We need the bright slatted strip across the nose of a toy quadcopter. It is decoration, carries no load, and gets knocked when the aircraft flies into things.

Coordinates in mm, tail toward +y. The strip lies in a gap between two shells, from z = 28.8 to 33, and is held by both. It follows the nose outline: lines through (0, −69.2) and (±24.7, −63.8) toward (±28.9, −11.5), with corner radii of 50 and 14. The gap ends on each side at y = −56.3. Two pegs stand on the lower shell at (±9, −62.4), 1.5 in diameter and rising from z = 28.8 to 31, each on a 3 mm pad whose top is at 28.85. Behind the strip, a lamp board begins at y = −58.8. Make 200,000 a year, silver to the eye.

Nothing loads this strip, so looks, location and cost decide. I mould it in ABS, which takes silver paint well.

It is 4.1 mm high, leaving 0.05 mm to each shell, so it is trapped without screws or glue. Two tabs, 1.2 mm thick with 1.6 mm holes, drop over the pegs and stop it sliding out forward. They end at y = −60.5, clear of the lamp board.

The face stands 0.25 mm proud of the nose outline. Three grooves, 0.55 mm high at 1.15 mm pitch, make the slats. They are 0.65 mm deep in a strip of about 1.85 mm, so some 1.2 mm of solid wall remains behind them and the slats cannot snap off. Two leaning bars at x = ±16 interrupt the grooves. The grooves face forward, across the mould's opening direction, so a slide forms them.

CAD program (CadQuery, mm):

```python
"""Grille."""

import math
import cadquery as cq

WALL = 1.2
DRAFT = 1.0
NOSE = [(0, -69.2, 50), (24.7, -63.8, 14), (28.9, -11.5, 3)]
NOSE_SEAM = 33
GRILLE_Z, GRILLE_END, GRILLE_PROUD, GRILLE_BACK = 28.8, -56.3, 0.25, 1.6
SLAT_GAP, SLAT_PITCH, SLAT_DEPTH, SLAT_END = 0.55, 1.15, 0.65, 24
GRILLE_BAR, GRILLE_BAR_LEAN, GRILLE_BAR_WIDE = 16, 28, 1.9
GRILLE_PEG, GRILLE_PEG_D = (9, -62.4), 1.6


def slope(degrees):
    return math.tan(math.radians(degrees))


def both_sides(half):
    """The corners of the left side, followed by their mirror images."""
    return half + [(-x, y, r) for x, y, r in half[::-1] if x]


# The nose outline, taken from the top of a block with rounded corners
corners = both_sides(NOSE)
block = cq.Workplane("XY").polyline([(x, y) for x, y, r in corners]).close().extrude(-1)
for x, y, r in corners:
    block = block.edges(cq.selectors.NearestToPointSelector((x, y, -0.5))).fillet(r)
nose_outline = block.faces(">Z").wires().val()


def nose(z0, z1, inset, draft=0.0):
    """The nose from z0 to z1, moved inward by inset and narrowing by the draft."""
    return (
        cq.Workplane("XY", origin=(0, 0, z0))
        .add(nose_outline.moved(cq.Location((0, 0, z0))))
        .toPending()
        .offset2D(-inset)
        .extrude(z1 - z0, taper=draft)
    )


z0, z1 = GRILLE_Z + 0.05, NOSE_SEAM - 0.05
middle, lean = (z0 + z1) / 2, 3 * slope(GRILLE_BAR_LEAN)

# Gaps between the slats, interrupted by the leaning bars
a, b = GRILLE_BAR - GRILLE_BAR_WIDE / 2, GRILLE_BAR + GRILLE_BAR_WIDE / 2
bar = (
    cq.Workplane("XZ", origin=(0, -50, 0))
    .polyline([(a + lean, middle - 3), (b + lean, middle - 3), (b - lean, middle + 3), (a - lean, middle + 3)])
    .close()
    .extrude(30)
)
gaps = (
    cq.Workplane("XZ", origin=(0, GRILLE_END, middle))
    .rarray(1, SLAT_PITCH, 1, 3)
    .rect(2 * SLAT_END, SLAT_GAP)
    .extrude(GRILLE_END + 80)
    .cut(nose(z0, z1, SLAT_DEPTH - GRILLE_PROUD))
    .cut(bar)
    .cut(bar.mirror("YZ"))
)

front = (
    cq.Workplane("XY", origin=(0, (GRILLE_END - 0.05 - 80) / 2, z0 - 0.1))
    .rect(70, GRILLE_END - 0.05 + 80)
    .extrude(z1 - z0 + 0.2, taper=DRAFT)
)
grille = (
    nose(z0, z1, -GRILLE_PROUD)
    .cut(nose(z0 - 1, z1 + 1, GRILLE_BACK + 0.05, -DRAFT))
    .intersect(front)
    .cut(gaps)
)

# Tabs over the lower shell's pegs
x, y = GRILLE_PEG
tab = (
    cq.Workplane("XY", origin=(0, 0, z0))
    .polyline([(x - 1.9, -66.7), (x + 1.9, -65.9), (x + 1.9, y + 1.9), (x - 1.9, y + 1.9)])
    .close()
    .extrude(WALL)
    .edges("|Z and >Y")
    .fillet(1.5)
)
peg_holes = (
    cq.Workplane("XY", origin=(0, 0, z0))
    .pushPoints([(x, y), (-x, y)])
    .circle(GRILLE_PEG_D / 2)
    .extrude(z1 - z0)
)
grille = grille.union(tab).union(tab.mirror("YZ")).cut(peg_holes)

result = grille
```
